This is the painted outer body round the chassis of an indoor delivery robot, 1,000 a year, following the cabinet's plan above it: 420 x 470 mm, 68 mm corners, slightly crowned sides. With heights from the floor, it is fixed to a deck at 216 mm by M4 screws 172 mm to each side and 70 ahead of and behind the centre, clears a rubber bumper whose top is at 50 and tyres that reach 212 mm out and 190 up, and stays below a laser scanner's view at 237. It holds five pairs of 14 mm sonar heads, 26 mm apart (front middle and 40 degrees round both front corners at 180, and one facing up and out on each side, 35 ahead of the centre), a keyed 34 mm camera bezel in front at 128, and behind, centred at 143, a 160 x 72 mm service opening with four M4 inserts at 176 x 60.

A closed ring without a seam looks clean and is stiff by itself, so the body is one ABS moulding with 3 mm walls, painted. It drops over the finished chassis.

It runs from 51.5 mm, just above the bumper, to a rim at 232 under the scanner's view. The skirt steps out 5 mm near the bottom, and the side walls lean about 1 degree so that the ring leaves the mould. The top turns inward and down to a foot on the deck, where four ears take the screws. At the tyres there are about 9 mm to the wall.

Above the wall a slanted shoulder gives the side sonars their upward view.

Camera port, service opening and insert holes face straight ahead or back, so two side cores form them. The sonar ports point five ways; they are drilled in a jig, with a countersink to 16 mm into which the rubber sleeves' lips snap.

CAD program (CadQuery, mm):

```python
"""Chassis shell."""

import math
import cadquery as cq

HALF_W, HALF_D = 210, 235
CORNER_R, SIDE_R = 68, 2500
CORNER_Y = HALF_D - CORNER_R
SIDE_TURN = math.asin(CORNER_Y / (SIDE_R - CORNER_R))  # where a side runs into its corner
CORNER_X = HALF_W - SIDE_R + (SIDE_R - CORNER_R) * math.cos(SIDE_TURN)
WALL = 3  # of the moulded shells
DRAFT = 0.6
CLEAR = {2: 2.4, 3: 3.4, 4: 4.5, 5: 5.5, 6: 6.6, 8: 9}  # clearance holes by screw size
DECK_Z = 213
DECK_T = 3
DECK_TOP = DECK_Z + DECK_T
SHELL_OUTSIDE = [(21.6, 51.5), (21, 82), (16, 86), (14, 194), (10, 198), (9.5, 203), (-12.5, 231), (-14.5, 232), (-22, 232), (-22.4, 219), (-25.6, 219)]
SHELL_INSIDE = [(-25.5, 216), (-19.5, 216), (-19.1, 229), (-14.7, 229), (6.5, 202), (7, 196.7), (11, 192.7), (13, 84.5), (18, 80.5), (18.6, 51.5)]
SHELL_SCREWS, SHELL_EAR = (172, 70), 16
SONAR_Z, SONAR_D, SONAR_MOUTH, SONAR_PITCH, SONAR_CORNER, SIDE_SONAR_Y = 180, 14, 16, 26, 40, -35
EYE_Z = 128
EYE_D = 34
EYE_KEY = (2.4, 1.2)
PANEL_Z = 143
SERVICE_WINDOW, PANEL_SCREWS, INSERT_D = (160, 72), (176, 60), 5.6  # behind the panel: fuses, plugs and the power board


def pair(x, y):
    return [(x, y), (-x, y)]


def quad(x, y):
    return [*pair(x, -y), *pair(x, y)]


def grid(size, y=0):
    """The four corners of a hole pattern whose middle lies on the centre line."""
    return [(u, y + v) for u, v in quad(size[0] / 2, size[1] / 2)]


def polar(radius, degrees, about=(0, 0)):
    return about[0] + radius * math.cos(math.radians(degrees)), about[1] + radius * math.sin(math.radians(degrees))


def side_x(y, offset=0):
    """How far out the crowned side stands at y."""
    return HALF_W - SIDE_R + math.sqrt((SIDE_R + offset) ** 2 - y**2)


def outline(offset, z=0.0):
    """The plan, grown by offset, at height z."""
    r = CORNER_R + offset

    def corner(sx, sy, share):
        turn = SIDE_TURN + share * (math.pi / 2 - SIDE_TURN)
        return sx * (CORNER_X + r * math.cos(turn)), sy * (CORNER_Y + r * math.sin(turn))

    plan = cq.Workplane("XY", origin=(0, 0, z)).moveTo(*corner(1, -1, 0))
    for s in (1, -1):
        plan = (
            plan.threePointArc((s * (HALF_W + offset), 0), corner(s, s, 0))
            .threePointArc(corner(s, s, 0.5), corner(s, s, 1))
            .lineTo(*corner(-s, s, 1))
            .threePointArc(corner(-s, s, 0.5), corner(-s, s, 0))
        )
    return plan.close().val()


def stack(profile):
    """A solid block whose sides follow the profile all round the plan."""
    return cq.Workplane(obj=cq.Solid.makeLoft([outline(*row) for row in profile], True))


def wall_plane(z, turn=0):
    """On the outside of the chassis wall at height z, facing out: at the front (0), on a front corner (+- degrees) or at the back (180)."""
    (low, z0), (high, z1) = SHELL_OUTSIDE[2:4]
    slope = (low - high) / (z1 - z0)
    r, way = CORNER_R + low - slope * (z - z0), cq.Vector(*polar(1, turn - 90), 0)
    centre = cq.Vector(math.copysign(CORNER_X, turn) * (turn % 180 != 0), CORNER_Y if turn == 180 else -CORNER_Y, z)
    return cq.Plane(centre + way * r, cq.Vector(-way.y, way.x, 0), way + cq.Vector(0, 0, slope))


def shoulder_plane():
    """In the middle of the chassis' chamfer, at the right side sonar, facing out and up."""
    (o0, z0), (o1, z1) = SHELL_OUTSIDE[5:7]
    offset = (o0 + o1) / 2
    way = cq.Vector(*polar(1, math.degrees(math.asin(SIDE_SONAR_Y / (SIDE_R + offset)))), 0)
    centre = cq.Vector(side_x(SIDE_SONAR_Y, offset), SIDE_SONAR_Y, (z0 + z1) / 2)
    return cq.Plane(centre, cq.Vector(-way.y, way.x, 0), way * (z1 - z0) + cq.Vector(0, 0, o0 - o1))


# the sonar ports of the right half
SONAR_PLACES = [cq.Location(wall_plane(SONAR_Z, SONAR_CORNER)) * cq.Location((0, 0, -1)), cq.Location(shoulder_plane())]
SONAR_PORTS = [
    cq.Location(wall_plane(SONAR_Z)) * cq.Location((SONAR_PITCH / 2, 0, 0)),
    *[place * cq.Location((x, y, 0)) for place in SONAR_PLACES for x, y in pair(SONAR_PITCH / 2, 0)],
]
EYE_PLANE = wall_plane(EYE_Z)
PANEL_PLANE = wall_plane(PANEL_Z, 180)


def shell_cores(reach):
    """The side cores for the camera port at the front, and for the service window and its inserts at the back."""

    def tip(plane, at):
        origin = plane.toWorldCoords((*at, -WALL - 2))
        return cq.Workplane(cq.Plane(origin, cq.Vector(1, 0, 0), cq.Vector(0, round(plane.zDir.y), 0)))

    length = reach + WALL + 2
    opening = cq.Sketch().rect(*SERVICE_WINDOW).vertices().fillet(8)
    keyway = cq.Sketch().rect(EYE_KEY[0], 2 * EYE_KEY[1]).vertices().fillet(0.5)
    window = tip(PANEL_PLANE, (0, 0)).placeSketch(opening).extrude(length, taper=-DRAFT)
    port = tip(EYE_PLANE, (0, 0)).circle(EYE_D / 2).extrude(length, taper=-DRAFT)
    key = tip(EYE_PLANE, (0, -EYE_D / 2)).placeSketch(keyway).extrude(length, taper=-DRAFT)  # the bezel's keyway
    inserts = [tip(PANEL_PLANE, at).circle((INSERT_D - 0.1) / 2).extrude(length, taper=-DRAFT) for at in grid(PANEL_SCREWS)]
    return [port, key, window, *inserts]


def moulded_shell():
    shell = (
        stack(SHELL_OUTSIDE[:8])
        .cut(stack(SHELL_INSIDE[3:]))
        .union(stack(SHELL_INSIDE[1:3]))  # the rim round the top opening
        .cut(stack(SHELL_OUTSIDE[8:10]))
        .cut(stack([SHELL_OUTSIDE[10], SHELL_INSIDE[0]]))
    )
    deck = cq.Workplane("XY", origin=(0, 0, DECK_TOP))
    # ears that lie on the deck
    ears = deck.pushPoints(quad(SHELL_SCREWS[0] + 3, SHELL_SCREWS[1])).slot2D(SHELL_EAR + 6, SHELL_EAR).extrude(WALL)
    holes = (
        cq.Workplane("XY", origin=(0, 0, DECK_TOP))
        .pushPoints(quad(*SHELL_SCREWS))
        .circle(CLEAR[4] / 2)
        .extrude(WALL)
    )
    return shell.union(ears).cut(holes)


blank, r, mouth = moulded_shell(), SONAR_D / 2, SONAR_MOUTH / 2
port = (
    cq.Workplane("XZ")
    .polyline([(0, -5), (r, -5), (r, r - mouth), (mouth + 3, 3), (0, 3)])
    .close()
    .revolve(360, (0, 0, 0), (0, 1, 0))
)

# the right half with its sonar ports, mirrored to the left
half = blank.intersect(cq.Workplane("XY").box(300, 600, 300, centered=(False, True, False)))
for place in SONAR_PORTS:
    half = half.cut(cq.Workplane(obj=port.val().moved(place)))
shell = half.mirror("YZ", union=True)

for core in shell_cores(2):
    shell = shell.cut(core)

result = shell
```
